A lid is needed, 100,000 a year, for a cable plug 13.55 x 8.55 mm in section, used at 0 to 70 °C. From the stop shoulder (x) and the plug's back (z), its base offers a seam at z 6.3, hooks beside a 12 mm mouth with undersides that rise from z 7.5 at x 38.55 to 7.65 at x 37.35, dowels 1.2 thick and 0.7 high at x −6.1, y ±5.35, and M1.6 threads at x −3.5, same y. Through the lid rises a latch 3.8 wide (x −1.3 to 5.6) that sinks 1.0 and pushes forward with 90 N; under it run slider arms (y 3.5 to 3.9, top z 7.65) pressing up with 5.4 N each, a card lies against the seam, and a hexagonal ferrule 6.2 across flats (x −6.9 to −2.9, axis z 3.8) and a 7.4 boot neck behind it must be closed in. The latch's legs, outside the arms at x 0.6 to 4.0, stop against the lid at the seam. Two pegs on the base, 0.9 thick and 0.7 high at x 31.5, y ±5.45, centre the lid toward the nose. Outside, the lid carries a sprung shielding band 0.05 thick, open over the middle 6.2 mm, in a seat 0.2 deep from x 0 to 9 with dimples at x 6.6, y ±4.6, and a label 26.4 x 11.4 x 0.1 centred at x 23.

The latch's push settles this lid. Its window has a front wall 1.15 thick, on which the latch bears over about 2.6 x 2.1 mm: 90 / 5.5 = 16 MPa. If the lid took all of it, the two dowels would shear at 90 / 2.26 = 40 MPa. Nickel-plated die-cast zinc carries both.

The dowel sockets have 0.03 of play and the window about 0.06 at each end, so the latch stays guided.

At the nose there is no room for screws. Two toes, 1.2 high, wedge under the hooks, and two screws hold the head, sunk in seats that open to the side.

Grooves leave 0.05 over the slider's arms, and the roof above takes their push. A saddle reaches down to z 5.9 and presses the ferrule by 0.04. All hollows open up or down, so a die without slides makes the lid.

The part in FreeCAD (millimetres):

```python
"""Cover shell."""

import math

import FreeCAD as App
import Part
from FreeCAD import Vector

WIDTH, HEIGHT, NOSE = 13.55, 8.55, 47.5
OPENING, OPENING_W = NOSE - 10.4, 12
CARD_W = 9.2
SPLIT = HEIGHT - 2.25  # the shells part at the card's outer face
HEAD_L = 10
HEAD_W = 13.8
HEAD_TOP = 9.9
DRAFT, CORE_DRAFT, PLAY, RUN, GUIDE = 1, 1.5, 0.1, 0.15, 0.05  # play a side where pieces sit, where they pass, and where they are guided
EDGE_R = 0.6
CRUSH = 0.04  # what the shut shells take up on ferrule and card
SEAT_L, SEAT_DEPTH = 9, 0.2  # the band lies below the shell's faces, behind a step
SEAT_W, SEAT_TOP = WIDTH - 2 * SEAT_DEPTH, HEIGHT - SEAT_DEPTH
SCREW_X, SCREW_Y, SCREW_SEAT, SEAT_D = -3.5, 5.35, 8.6, 3.5
SCREWS = [(SCREW_X, SCREW_Y), (SCREW_X, -SCREW_Y)]
CLEARANCE_D = 1.7
DOWEL_X, DOWEL_D = -6.1, 1.2  # cast dowels bring the cover's window over the latch's well
DOWELS = [(DOWEL_X, SCREW_Y, SPLIT), (DOWEL_X, -SCREW_Y, SPLIT)]
WALL = 1
ROOF = 7.7
ROOM_W = 10.2
TOE_TIP = OPENING + 1.3
TOE_TOP = SPLIT + 1.2
LABEL_X = 23
LABEL_L = 26.4
LABEL_W = 11.4
LABEL_T = 0.1
LABEL_R = 0.8
AXIS_Z, CABLE_D = 3.8, 6
NECK_D = 7.4
FLANGE_X = -9
FLANGE_T = 1.2
JACKET_END, BRAID_T = -2.3, 0.25
BRAID_D = CABLE_D + 2 * BRAID_T
FERRULE_REAR = -6.9
FERRULE_FRONT = -2.9
FERRULE_AF = 6.2
FERRULE_R = 0.7
SADDLE_Z, MOUTH_Z, FLARE = 5.9, 6.9, 0.3  # the cover's saddle on the ferrule, and the shells' mouth round the boot
BOARD_REAR = 13.8
POST_X = 31.5
PEG_H = 0.7
LATCH_REAR, LATCH_FRONT, LATCH_W, LATCH_R = -1.3, 5.6, 3.8, 0.6
LEG_X = 2.3
LEG_L = 3.4
LEG_REAR, LEG_FRONT = LEG_X - LEG_L / 2, LEG_X + LEG_L / 2
STRIP_T = 0.4
ARM_Y = 3.9
SLIDE_W = 2 * (ARM_Y + PLAY)
GROOVE_W = 0.8
RETURN_Y = ARM_Y - STRIP_T / 2
BAND_GAP = 6.2
DIMPLE_X, DIMPLE_Y, DIMPLE_D, DIMPLE_H = 6.6, 4.6, 0.7, 0.06


def pad(x0, x1, width, z0, z1, taper=0, r=0, y=0, edge=0):
    """A block that is drawn at z0 and tapers toward z1; r rounds its corners, edge its upper rim."""
    a, b, h = (x1 - x0) / 2, width / 2, abs(z1 - z0)
    d = h * math.tan(math.radians(taper))
    # the block is made along Y and then turned upright
    if r:
        ca, cb = a - r, b - r  # the corners' centres
        long = Part.makeWedge(-a, 0, -cb, -cb, -a + d, a, h, cb, cb, a - d)
        wide = Part.makeWedge(-ca, 0, -b, -b + d, -ca, ca, h, b, b - d, ca)
        profile = Part.makePolygon([Vector(0, 0, 0), Vector(r, 0, 0), Vector(r - d, h, 0), Vector(0, h, 0), Vector(0, 0, 0)])
        corner = Part.Face(profile).revolve(Vector(0, 0, 0), Vector(0, 1, 0), 90)
        corners = [
            corner.rotated(Vector(0, 0, 0), Vector(0, 1, 0), 90 * i).translated(Vector(sx * ca, 0, sz * cb))
            for i, (sx, sz) in enumerate([(1, -1), (-1, -1), (-1, 1), (1, 1)])
        ]
        block = long.multiFuse([wide] + corners).removeSplitter()
    else:
        block = Part.makeWedge(-a, 0, -b, -b + d, -a + d, a, h, b, b - d, a - d)
    block = block.rotated(Vector(0, 0, 0), Vector(1, 0, 0), 90 if z1 > z0 else -90)
    block = block.translated(Vector((x0 + x1) / 2, y, z0))
    if edge:
        rim = max(block.Faces, key=lambda f: f.CenterOfMass.z).Edges
        if not r:
            rim = [e for e in rim if abs(e.tangentAt(e.FirstParameter).x) > 0.99]
        block = block.makeFillet(edge, rim)
    return block


def rod(x0, x1, d):
    """A round on the cable's axis."""
    return mouth(x0, x1, d, 0)


def mouth(x0, x1, d, flare):
    """A round on the cable's axis; flare widens it at x0."""
    points = [
        Vector(x0, 0, AXIS_Z),
        Vector(x0, d / 2 + flare, AXIS_Z),
        Vector(x1, d / 2, AXIS_Z),
        Vector(x1, 0, AXIS_Z),
    ]
    profile = Part.Face(Part.makePolygon(points + points[:1]))
    return profile.revolve(Vector(0, 0, AXIS_Z), Vector(1, 0, 0), 360)


def crimp(reach=0, z=AXIS_Z):
    """The ferrule's hexagon; reach lengthens it at each end."""
    radius = FERRULE_AF / math.cos(math.pi / 6) / 2
    points = [
        Vector(FERRULE_REAR - reach, radius * math.sin(i * math.pi / 3), z + radius * math.cos(i * math.pi / 3))
        for i in range(6)
    ]
    section = Part.Face(Part.makePolygon(points + points[:1]))
    hexagon = section.extrude(Vector(FERRULE_FRONT - FERRULE_REAR + 2 * reach, 0, 0))
    edges = [e for e in hexagon.Edges if abs(e.tangentAt(e.FirstParameter).x) > 0.99]
    return hexagon.makeFillet(FERRULE_R, edges)


def cone(r0, r1, height, base, way=1):
    """A cone that stands on base, upward or (way -1) downward."""
    return Part.makeCone(r0, r1, height, Vector(*base), Vector(0, 0, way))


def cover_room():
    """The hollow under the cover, and the window that guides the latch over the cover's whole depth."""
    room = [
        pad(BOARD_REAR, OPENING - WALL, ROOM_W, SPLIT, ROOF, CORE_DRAFT, 0.6),
        pad(POST_X - 1, POST_X + 3, OPENING_W, SPLIT, SPLIT + PEG_H + 2 * PLAY, CORE_DRAFT),
        pad(OPENING - 2, OPENING, CARD_W, SPLIT, SPLIT + 0.2),
        pad(LATCH_FRONT + 1.2, BOARD_REAR + 1, SLIDE_W + 4 * PLAY, SPLIT, ROOF, CORE_DRAFT),
        pad(LEG_REAR - RUN, LEG_FRONT + RUN, 2 * RETURN_Y, SPLIT, ROOF, CORE_DRAFT),
        pad(LATCH_REAR - GUIDE, LATCH_FRONT + GUIDE, LATCH_W + 2 * PLAY, SPLIT, HEAD_TOP, DRAFT, LATCH_R),
    ]
    spread = (ROOF - SPLIT) * math.tan(math.radians(CORE_DRAFT))  # the grooves have their nominal size at the roof
    for side in (1, -1):
        room.append(
            pad(-HEAD_L - spread, BOARD_REAR + spread, GROOVE_W + 2 * spread, SPLIT, ROOF, CORE_DRAFT, y=side * (SLIDE_W - GROOVE_W) / 2)
        )
    for dowel in DOWELS:
        room.append(cone(DOWEL_D / 2 + 0.03, DOWEL_D / 2 - 0.07, PEG_H + 2 * PLAY, dowel))
    room += [
        pad(-HEAD_L, FLANGE_X + FLANGE_T + PLAY, 2 * RETURN_Y, SPLIT, MOUTH_Z),
        mouth(-HEAD_L, FLANGE_X + FLANGE_T + PLAY, NECK_D, FLARE),
        rod(FLANGE_X, FERRULE_REAR, CABLE_D + PLAY),
        crimp(reach=CRUSH, z=AXIS_Z - CRUSH),
        rod(FERRULE_FRONT, JACKET_END + 2 * PLAY, BRAID_D + PLAY),
    ]
    return room[0].multiFuse(room[1:])


cover = (
    pad(SEAT_L, OPENING, WIDTH, SPLIT, HEIGHT, DRAFT, edge=EDGE_R)
    .fuse(pad(-1, SEAT_L + 1, SEAT_W, SPLIT, SEAT_TOP, DRAFT, edge=EDGE_R))  # the band's seat
    .fuse(pad(-1, SEAT_L + 1, BAND_GAP - 0.6, SEAT_TOP, HEIGHT))
    .fuse(pad(-HEAD_L, 0, HEAD_W, SPLIT, HEAD_TOP, DRAFT, 0.5, edge=0.2))
)
for side in (1, -1):  # toes
    cover = cover.fuse(
        pad(OPENING - 1, TOE_TIP, (WIDTH - OPENING_W) / 2 - 0.05, SPLIT, TOE_TOP, y=side * (WIDTH + OPENING_W) / 4)
    )
cover = cover.fuse(
    pad(FERRULE_REAR, FERRULE_FRONT, SLIDE_W - 2 * GROOVE_W - PLAY, SPLIT, SADDLE_Z, CORE_DRAFT)  # saddle
)
cover = cover.cut(cover_room())
cover = cover.cut(
    pad(LABEL_X - LABEL_L / 2 - PLAY, LABEL_X + LABEL_L / 2 + PLAY, LABEL_W + 2 * PLAY, HEIGHT - LABEL_T, HEIGHT, r=LABEL_R + PLAY)
)
for side in (1, -1):  # the band's dimples
    cover = cover.cut(
        cone(DIMPLE_D / 2 + DIMPLE_H + PLAY, DIMPLE_D / 2 + PLAY, DIMPLE_H, (DIMPLE_X, side * DIMPLE_Y, SEAT_TOP), -1)
    )
for x, y in SCREWS:
    cover = cover.cut(Part.makeCylinder(CLEARANCE_D / 2, HEAD_TOP - SPLIT + 1, Vector(x, y, SPLIT - 1)))
    cover = cover.cut(Part.makeCylinder(SEAT_D / 2, HEAD_TOP - SCREW_SEAT, Vector(x, y, SCREW_SEAT)))
for x, y in SCREWS:  # the screws' seats are open to the side
    cover = cover.cut(pad(x - SEAT_D / 2, x + SEAT_D / 2, 2, SCREW_SEAT, HEAD_TOP, y=y + y / SCREW_Y))

result = cover.removeSplitter()
Part.show(result)
```
